- One washer for twelve shaft and pin ends of a 5 t transfer cart. An M16 flange bolt, tightened to 140 N m, presses it on.
- Bolt: 45 long, flange 35 across.
- It retains bearing rings of 50 and 60 bore, a bush flange and fork plates. The largest hole that it has to span is the mouth of the 60 bearing ring, 63 mm across its 1.5 mm corners, with nothing but the bolt in the middle.
- Room: 80 mm across and 18 mm thick, under closed grease caps.
- Some places are greased, others open to workshop air.
- 1,440 a year.

The bolt's pull is about 140 / (0.2 x 0.016) = 44 kN. Over the 63 mm mouth the washer works as a bridge, and a stock washer would dish. With 70 mm outside, less its broken edge, it bears on a rim 2.5 mm wide there, at about 85 MPa, and it keeps 5 mm from the cap's wall all round.

For the thickness I cut the ring along a diameter. The load sits at a mean radius of 13 and the support at 32.8, so the moment is 44,000 / 3.14 x 19.8 = 0.28 kN m. On 53 mm of width, 15 mm of thickness gives about 140 MPa, and 10 mm would give about 314. I choose 15 in C45, which also fits under the caps.

A bore of 17 passes the bolt, and all edges are broken by 1 mm. Sizing for the worst place makes the others heavier than they need to be, but one turned part from bar then serves twelve places. Blackening is enough indoors.

The model, in build123d:

```python
"""End washer."""

import math
from build123d import *

END_WASHER_D = 70
END_WASHER_T = 15


def contour(steps):
    """(radius, z) along a turned surface given as (diameter, z) or (diameter, z, chamfer); a chamfer at either end breaks the edge to that end's face."""
    points = []
    for k, (d, z, *edge) in enumerate(steps):
        if not edge:
            points.append((d / 2, z))
            continue
        size = edge[0]  # at an end, + breaks an outside edge and - the mouth of a bore
        before = (steps[k - 1][0] / 2, steps[k - 1][1]) if k else (d / 2 - size, z)
        after = (steps[k + 1][0] / 2, steps[k + 1][1]) if k + 1 < len(steps) else (d / 2 - size, z)
        for r, h in (before, after):
            far = math.hypot(r - d / 2, h - z)
            points.append((d / 2 + (r - d / 2) * abs(size) / far, z + (h - z) * abs(size) / far))
    return points


def turned(outside, inside=None):
    """A piece turned about z; both surfaces are listed with z rising."""
    bore = contour(inside) if inside else [(0, outside[0][1]), (0, outside[-1][1])]
    with BuildPart() as piece:
        with BuildSketch(Plane.XZ):
            Polygon(*contour(outside), *reversed(bore), align=None)
        revolve(axis=Axis.Z)
    return piece.part


def ring(outer, inner, length, edge=0.5):
    """Outside and inside of a plain ring with broken edges."""
    return [(outer, 0, edge), (outer, length, edge)], [(inner, 0, -edge), (inner, length, -edge)]


END_WASHER = ring(END_WASHER_D, 17, END_WASHER_T, 1)

result = turned(*END_WASHER)
```
